The lid of a power module's housing also holds its terminal nuts. Origin: midway between the mounting holes, at the heat sink's face; mm.

- Housing rim at z = 24, 68.8 x 20.6 outside, with a recess 2.2 deep from x = -33.5 to 24.2, y ±9.4. Catches at x = -15 and 5, y = ±7.6, undersides at z = 15.6.
- M5 nuts (8 across flats, 4.7 high) at x = -25, -5 and 15, under straps whose undersides are at z = 29. Screws reach z = 18 and must not touch the circuit. Torque 3.5 N m.
- Straps of 10 x 1 come up at y -7.2, -7.2 and +7.2, inside walls that start 4.5 from the centre line and reach z 21.8.
- Surface path between straps: 12.
- Plugs stand beyond x = 26.2, each with a 1 mm V rib at y = ±6.9. A 1.1 wall between them starts at x = 25.
- Soft gel fills the housing to z = 13.
- Flame-retardant; 200,000 a year.

One moulding does it all. Flame-retardant PBT with 30 % glass insulates and is stiff enough for the nuts.

Two cross grooves, 4.2 mm wide and 2 mm deep, stretch the 10 mm between straps to about 13.8 mm of surface. Each nut sits in a hexagon pocket, 8.3 mm across flats, over a closed well that ends at z = 17.5, 0.5 mm below the longest screw.

Torque passes through a 2 mm deep lip into the housing's recess. The lip is 57 mm long, so 3.5 N m becomes about 61 N at its ends, and a cross rib braces the open end beside the plugs.

Four hooks snap under the catches. They are 0.9 mm thick and bend 0.5 mm over 8.6 mm, a strain of 1.5 × 0.9 × 0.5/8.6² = 0.9 %, which this plastic takes once. Their barbs need a slide on each side of the mould.

Strap slots widen downward to find the straps. The underside is cored to leave a 1.5 mm top, and the end is notched for the ribs and the dividing wall.

CAD program (FreeCAD, mm):

```python
"""Cover."""

import FreeCAD as App
import Part
from FreeCAD import Vector
from math import cos, radians, sin, tan

TERMINAL_X = (-25, -5, 15)
DRAFT, PLAY = 0.5, 0.2
WIDTH = 21
BODY_L = 69.2
RIM_Z, RIM_T = 24, 0.9
DIVIDER_T = 1.1
DIVIDER_X = 25
KEY_DEPTH = 1
CORNER_R, EDGE_R = 0.4, 0.25
SKIRT_Z = 0.2  # the housing's lower edge, where WIDTH and BODY_L hold
CATCH_Y = 7.6
CATCH_Z = 15.6
RIB_T = 1
SLOT_PLAY, FUNNEL = 0.25, 0.7  # play round the dividing wall, and how far a strap slot widens
LEAN = (RIM_Z - SKIRT_Z) * tan(radians(DRAFT))
RIM_X, RIM_Y = BODY_L / 2 - LEAN, WIDTH / 2 - LEAN
COVER_TOP, COVER_END = 28.5, 26.2
GROOVE_X = [(a + b) / 2 for a, b in zip(TERMINAL_X, TERMINAL_X[1:])]
GROOVE_W, GROOVE_Z = 4.2, 26.5
SLOT_L, SLOT_W = 11, 1.6
POCKET_CHAMFER = 0.4
WALL, END_WALL, WEB = 1.5, 2, 1.2
HOLLOW_Y, LIP_H, LIP_GAP = 8.2, 2, 8
HOOK_W, HOOK_T, HOOK_TAPER, BARB, BARB_H = 5, 0.9, 0.1, 0.5, 1.5
POCKET_AF, NUT_Z, WELL_D, WELL_Z = 8.3, 24, 5.6, 17.5  # nut pocket, and a well that lets a screw enter 12
CEILING, CROSS_X = COVER_TOP - WALL, COVER_END - END_WALL
LEDGE_Z, BARB_Z = RIM_Z - LIP_H - PLAY, CATCH_Z - PLAY
LIP_X, LIP_Y = RIM_X - RIM_T - PLAY, RIM_Y - RIM_T - PLAY
DECK_Z = 20
STRAP_Y = 7.2
GATE_TAB_Y = 6.9
UP = Vector(0, 0, 1)
OUTER_TERMINALS = [App.Placement(Vector(TERMINAL_X[0], 0, 0), App.Rotation()),
                   App.Placement(Vector(TERMINAL_X[2], 0, 0), App.Rotation(UP, 180))]
MIDDLE_TERMINAL = App.Placement(Vector(TERMINAL_X[1], 0, 0), App.Rotation())
CUPS = [OUTER_TERMINALS[0], MIDDLE_TERMINAL, OUTER_TERMINALS[1]]


def patch(x0, x1, y0, y1, z=0):
    """The corners of a level rectangle, by its edges."""
    return [Vector(x0, y0, z), Vector(x1, y0, z), Vector(x1, y1, z), Vector(x0, y1, z)]


def regular_polygon(x, y, z, radius, count):
    """The corners of a level regular polygon; the first one points along x."""
    angles = [radians(360 * i / count) for i in range(count)]
    return [Vector(x + radius * cos(a), y + radius * sin(a), z) for a in angles]


def hexagon(x, z, flat_radius):
    """The corners of a level hexagon around a nut."""
    return regular_polygon(x, 0, z, flat_radius / cos(radians(30)), 6)


def extrude_up(corners, height):
    """Extrudes a convex, counterclockwise polygon upward, narrowing by the draft."""
    inset = height * tan(radians(DRAFT))
    top = []
    for i, corner in enumerate(corners):
        a = (corner - corners[i - 1]).normalize()
        b = (corners[(i + 1) % len(corners)] - corner).normalize()
        top.append(corner + (b - a) * (inset / a.cross(b).Length) + Vector(0, 0, height))
    outlines = [corners, top]
    outlines += [[corners[i - 1], corners[i], top[i], top[i - 1]] for i in range(len(corners))]
    faces = [Part.Face(Part.makePolygon(outline + outline[:1])) for outline in outlines]
    return Part.makeSolid(Part.makeShell(faces))


def extrude_down(corners, depth):
    """Extrudes a polygon downward, narrowing by the draft."""
    return extrude_up(corners, depth).mirror(corners[0], UP)


def cone_down(x, z, radius, depth):
    """Extrudes a circle downward, narrowing by the draft."""
    return Part.makeCone(radius, radius - depth * tan(radians(DRAFT)), depth, Vector(x, 0, z), Vector(0, 0, -1))


def extrude_rounded(corners, height, rounded):
    """Extrudes a patch upward, narrowing by the draft, with the corners of the given indices rounded."""
    solid = extrude_up(corners, height)
    end_r = CORNER_R - height * tan(radians(DRAFT))
    for i in rounded:
        turn = 180 + 90 * i
        centre = corners[i] - App.Rotation(UP, turn).multVec(Vector(CORNER_R, CORNER_R, 0))
        block = Part.makeBox(2 * CORNER_R, 2 * CORNER_R, height, centre).rotated(centre, UP, turn)
        quarter = Part.makeCone(CORNER_R, end_r, height, centre, UP, 90).rotated(centre, UP, turn)
        solid = solid.cut(block).fuse(quarter).removeSplitter()
    return solid


def funnel(y, length, width, bottom, top, outward=FUNNEL):
    """A blade's slot, which widens downward; less so outward, where a wall already guides the blade."""
    x, near, far = length / 2, y - width / 2, y + width / 2
    mouth = patch(-x - FUNNEL, x + FUNNEL, near - outward, far + FUNNEL, bottom)
    throat = patch(-x, x, near, far, top)
    return Part.makeLoft([Part.makePolygon(p + p[:1]) for p in (mouth, throat)], True, True)


def key_notches():
    """The V notches that key the plugs."""
    return [extrude_down(regular_polygon(COVER_END + KEY_DEPTH, side * GATE_TAB_Y, COVER_TOP, 2 * KEY_DEPTH, 4),
                         COVER_TOP - DECK_Z) for side in (-1, 1)]


def strap_slot():
    """A strap's way through the cover."""
    return funnel(-STRAP_Y, SLOT_L, SLOT_W, CEILING, COVER_TOP, FUNNEL / 5)


# Three platforms between two creepage grooves
cover = extrude_rounded(patch(-RIM_X, COVER_END, -RIM_Y, RIM_Y, RIM_Z), COVER_TOP - RIM_Z, (0, 3))
cover = cover.cut([extrude_down(patch(x - GROOVE_W / 2, x + GROOVE_W / 2, -WIDTH, WIDTH, COVER_TOP),
                                COVER_TOP - GROOVE_Z) for x in GROOVE_X]).removeSplitter()
cover = cover.makeFillet(EDGE_R, [e for e in cover.Edges if e.BoundBox.ZMin > COVER_TOP - 0.001])

# Lip in the housing's rebate, and notches for the divider and the plugs' keys
lip = extrude_rounded(patch(-LIP_X, CROSS_X - PLAY, -LIP_Y, LIP_Y, RIM_Z), LIP_H, range(4))
cover = cover.fuse(lip.mirror(Vector(0, 0, RIM_Z), UP)).removeSplitter()
divider_notch = extrude_down(patch(DIVIDER_X - SLOT_PLAY, LIP_X, -DIVIDER_T / 2 - SLOT_PLAY,
                                   DIVIDER_T / 2 + SLOT_PLAY, COVER_TOP), COVER_TOP - RIM_Z)
cover = cover.cut([divider_notch] + key_notches()).removeSplitter()

# Cored out from below on both sides of a spine, to an even wall under platforms and grooves
depth = CEILING - LEDGE_Z
hollow = extrude_up(patch(END_WALL - RIM_X, CROSS_X, -HOLLOW_Y, HOLLOW_Y, LEDGE_Z), depth)
floors = [extrude_down(patch(x - GROOVE_W / 2 - WALL, x + GROOVE_W / 2 + WALL, -WIDTH / 2, WIDTH / 2, CEILING),
                       COVER_TOP - GROOVE_Z) for x in GROOVE_X]
spine = extrude_down(patch(-BODY_L / 2, BODY_L / 2, -WEB / 2, WEB / 2, CEILING), depth)
brace_x = (CROSS_X - 2 * RIB_T, CROSS_X - RIB_T)
brace = extrude_down(patch(*brace_x, -WIDTH, WIDTH, CEILING), depth)  # braces the lip's ends against a screw's torque
# The draft rounds the inner corners where spine and brace cross
crossing = Part.makeBox(RIB_T, WEB, depth, Vector(brace_x[0], -WEB / 2, LEDGE_Z))
crossing = crossing.cut([Part.makeCone(depth * tan(radians(DRAFT)), 0, depth, Vector(x, y, LEDGE_Z))
                         for x in brace_x for y in (-WEB / 2, WEB / 2)])
spine = spine.multiFuse([brace, crossing]).removeSplitter()
hollow = hollow.cut(floors).cut(spine)
cover = cover.cut(hollow).removeSplitter()

# Nut bosses and closed screw wells
bosses = [extrude_down(hexagon(x, CEILING, POCKET_AF / 2 + WALL), CEILING - NUT_Z + WEB) for x in TERMINAL_X]
cover = cover.multiFuse(bosses).removeSplitter()
wells = [cone_down(x, NUT_Z - WEB, WELL_D / 2 + WEB, NUT_Z - WELL_Z) for x in TERMINAL_X]
cover = cover.multiFuse(wells).removeSplitter()
cover = cover.cut([extrude_down(hexagon(x, COVER_TOP, POCKET_AF / 2), COVER_TOP - NUT_Z) for x in TERMINAL_X])
cover = cover.cut([cone_down(x, NUT_Z, WELL_D / 2, NUT_Z - WELL_Z) for x in TERMINAL_X]).removeSplitter()
mouths = [e for e in cover.Edges if e.BoundBox.ZMin > COVER_TOP - 0.001
          and any((e.CenterOfMass - Vector(x, 0, COVER_TOP)).Length < POCKET_AF / 2 + 0.1 for x in TERMINAL_X)]
cover = cover.makeChamfer(POCKET_CHAMFER, mouths)

# Slots for the straps
cover = cover.cut([strap_slot().transformed(cup.toMatrix()) for cup in CUPS])

# Snap hooks, in gaps of the lip
cover = cover.cut([Part.makeBox(LIP_GAP, WIDTH, LIP_H, Vector(x - LIP_GAP / 2, -WIDTH / 2, RIM_Z - LIP_H))
                   for x in GROOVE_X]).removeSplitter()
back, tip, root = CATCH_Y - HOOK_T, BARB_Z - BARB_H, GROOVE_Z - WALL
profile = [(back + HOOK_TAPER, tip), (CATCH_Y, tip), (CATCH_Y + BARB, BARB_Z - BARB), (CATCH_Y + BARB, BARB_Z),
           (CATCH_Y, BARB_Z), (CATCH_Y, RIM_Z), (HOLLOW_Y, RIM_Z), (HOLLOW_Y, root), (back, root)]
hooks = []
for x in GROOVE_X:
    points = [Vector(x - HOOK_W / 2, y, z) for y, z in profile]
    hook = Part.Face(Part.makePolygon(points + points[:1])).extrude(Vector(HOOK_W, 0, 0))
    hooks += [hook, hook.mirror(Vector(0, 0, 0), Vector(0, 1, 0))]
cover = cover.multiFuse(hooks).removeSplitter()

result = cover
Part.show(result)
```
